An upright servo motor turns a robot's base through a toothed belt, and this piece carries the motor and lets the belt be tensioned. From the motor's axis, with the belt pulling toward -X: the motor hangs below, with a 50 mm pilot and four M5 screws on a 70 mm circle at 45°, which come up through its 7 mm flange. Two ledges carry the piece, each with an M5 thread at X -3, 37 mm to each side. The belt needs 1.5 mm of adjustment each way, and its pulley's lower flange turns 5.5 mm above the ledges. Motor and carrier slide in together through a window 92 mm wide. Peak motor torque is 3.8 Nm on a 19 mm pulley radius. Quantity: 120 a year.

The belt's pull is at most 3.8 / 0.019 = 200 N, so stiffness is easy to get. The limits are the height under the pulley and the thread for the motor. Steel S235, 5 mm thick, leaves 0.5 mm under the pulley's flange and gives the motor's M5 screws one diameter of thread. The plate is laser-cut, then bored and tapped, and zinc plated.

The 50 mm hole is bored right through, because the motor's pilot centres the motor in it. A lead-in on the lower side helps the motor in.

At 64 × 89 mm the plate passes the window with 1.5 mm on each side. Two slots, 5.5 mm wide with 3 mm of travel along the belt, take the ledge screws: slide the motor back, then tighten.

The model, in build123d:

```python
"""J1 motor plate."""

import math
from types import SimpleNamespace as Sizes
from build123d import *

CLEAR = {3: 3.4, 4: 4.5, 5: 5.5, 6: 6.6, 8: 9.0}
LEAD = 0.5  # lead-in chamfer of every seat
FRAME_60 = dict(side=60, corner=78, pilot=50, circle=70, m=5, ear=7, shaft=14, reach=30, key=5)
FRAME_40 = dict(side=40, corner=54, pilot=30, circle=46, m=4, ear=5, shaft=8, reach=25, key=3)
M400, M200 = Sizes(**FRAME_60, length=114, across=False), Sizes(**FRAME_60, length=100, across=False)
M100, M50 = Sizes(**FRAME_40, length=95, across=False), Sizes(**FRAME_40, length=87, across=True)  # across: its leads leave sideways
HOLLOW_25 = Sizes(body=110, thick=26, pilot=84, circle=102, m=4, count=12, face=38, output=90, spigot=60, out_circle=77, out_m=4, dowel=4, tube=38, bore=29, tail=25.5,
                  sleeve=27, way=24, guard=8, sleeve_circle=46)
HOLLOW_17 = Sizes(body=80, thick=22, pilot=60, circle=74, m=3, count=8, face=34, output=64, spigot=45, out_circle=54, out_m=3, dowel=3, tube=25, bore=19, tail=20.5,
                  sleeve=18, way=16, guard=4, sleeve_circle=33)
BELT_PITCH = 5
WIDE, NARROW = dict(face=11, belt=9), dict(face=7, belt=6)
PULLEY_24_NOSED = Sizes(**WIDE, teeth=24, bore=14, key=5, boss=28, hub=6, nosed=True)
PULLEY_32_HOLLOW = Sizes(**WIDE, teeth=32, bore=HOLLOW_25.tube, key=0, boss=44, hub=10, nosed=True)
PULLEY_40 = Sizes(**WIDE, teeth=40, bore=14, key=5, boss=28, hub=6, nosed=False)
PULLEY_24 = Sizes(**WIDE, teeth=24, bore=14, key=5, boss=28, hub=6, nosed=False)
PULLEY_18_NARROW = Sizes(**NARROW, teeth=18, bore=8, key=3, boss=22, hub=5.5, nosed=False)
PULLEY_34_NARROW = Sizes(**NARROW, teeth=34, bore=HOLLOW_17.tube, key=0, boss=32, hub=6, nosed=False)
PULLEY_24_NARROW = Sizes(**NARROW, teeth=24, bore=8, key=3, boss=22, hub=5.5, nosed=False)
DRIVER = {1: PULLEY_24_NOSED, 2: PULLEY_40, 3: PULLEY_24, 4: PULLEY_18_NARROW, 5: PULLEY_24_NARROW}
DRIVEN = {1: PULLEY_32_HOLLOW, 2: PULLEY_40, 3: PULLEY_24, 4: PULLEY_34_NARROW, 5: PULLEY_24_NARROW}
BELT = {1: 310, 2: 430, 3: 450, 4: 255, 5: 375}  # pitch lengths


def span(axis):
    """Between the two pulleys' centres."""
    small, big = (pulley.teeth * BELT_PITCH for pulley in (DRIVER[axis], DRIVEN[axis]))
    half = (BELT[axis] - (big + small) / 2) / 4
    return half + math.sqrt(half ** 2 - ((big - small) / math.pi) ** 2 / 8)


SPAN = {axis: span(axis) for axis in BELT}
TAKE_UP = 1.5  # each way in a motor plate's slots
PLATE = 5
J2_DROP, J3_BACK, J4_ASIDE = 96, 12, 6
J2_SLANT, J3_SLANT, J4_SLANT = (math.degrees(math.asin(a / b)) for a, b in ((J2_DROP, SPAN[2]), (J3_BACK, SPAN[3]), (J4_ASIDE, SPAN[4])))
MOTOR = {1: M400, 2: M400, 3: M200, 4: M100, 5: M100, 6: M50}
PLATES = {
    1: Sizes(line=[(-32, -44.5), (32, -44.5), (32, 44.5), (-32, 44.5)], r=7, m=5, screws=[(-3, -37), (-3, 37)], slant=0),
    2: Sizes(line=[(-30, -32), (53, -32), (53, 27), (6, 50), (-18, 50), (-30, 30)], r=8, m=5, screws=[(44, -22), (44, 18), (-6, 41)], slant=J2_SLANT),
    3: Sizes(line=[(-50, -31), (55, -31), (55, 31), (-50, 31)], r=12, m=5, screws=[(x, side * y) for x, y in ((-41, 9), (46, 18)) for side in (-1, 1)], slant=0),  # two lie between the belt's runs
    4: Sizes(line=[(-22, -21), (41, -21), (41, 21), (-22, 21)], r=4, m=4, screws=[(33, -10), (33, 10)], slant=J4_SLANT),
    5: Sizes(line=[(-22, -36), (22, -36), (22, 36), (-22, 36)], r=6, m=4, screws=[(x, y) for x in (-12, 12) for y in (-29, 29)], slant=0),
}


def circle_of(diameter, count, start=0, centre=(0, 0)):
    """The places of a bolt circle."""
    turns = [math.radians(start + 360 * k / count) for k in range(count)]
    return [(centre[0] + diameter / 2 * math.cos(t), centre[1] + diameter / 2 * math.sin(t)) for t in turns]


def turned(*profile):
    """A body of revolution about Z through (radius, z)."""
    return Solid.revolve(Face(Wire.make_polygon([(r, 0, z) for r, z in profile])), 360, Axis.Z)


def rod(d, z0, z1, at=(0, 0)):
    return Solid.make_cylinder(d / 2, abs(z1 - z0), Plane((*at, min(z0, z1))))


def rounded(points, radii=0):
    """A polygon with its corners rounded, each to its own radius."""
    with BuildSketch() as sketch:
        Polygon(*points, align=None)
        for point, radius in zip(points, radii if isinstance(radii, tuple) else [radii] * len(points)):
            if radius:
                fillet(sketch.vertices().sort_by_distance((*point, 0))[0], radius)
    face = sketch.face()
    return face if face.normal_at().Z > 0 else -face


def cut_at(place, spots, tool):
    """Takes the tool out of the part at each spot of a face; the face's Z points out of the metal."""
    add([place * Pos(*spot) * tool for spot in spots], mode=Mode.SUBTRACT)


def drilled(place, spots, d, depth, above=0.0):
    cut_at(place, spots, rod(d, -depth, above))


def seat(place, d, depth):
    """A bore with its lead-in."""
    cut_at(place, [(0, 0)], turned((0, 0), (d / 2 + LEAD, 0), (d / 2, -LEAD), (d / 2, -depth), (0, -depth)))


def near(z, at=(0, 0)):
    return Pos(*at, z)


def motor_holes(motor):
    return circle_of(motor.circle, 4, 45)


def plate_face(axis, margin=0):
    face = rounded(PLATES[axis].line, PLATES[axis].r)
    return Face(face.outer_wire().offset_2d(margin)) if margin else face


def plate_slots(axis):
    plate = PLATES[axis]
    with BuildSketch() as slots, Locations(*plate.screws):
        SlotCenterToCenter(2 * TAKE_UP, CLEAR[plate.m], rotation=plate.slant)
    return slots.faces()


axis = 1

plate, motor = PLATES[axis], MOTOR[axis]
with BuildPart() as piece:
    extrude(plate_face(axis), PLATE)
    seat(Rot(180, 0, 0), motor.pilot, PLATE)
    drilled(near(PLATE), motor_holes(motor), motor.m, PLATE)
    for slot in plate_slots(axis):
        extrude(slot, PLATE, mode=Mode.SUBTRACT)

result = piece.part
```
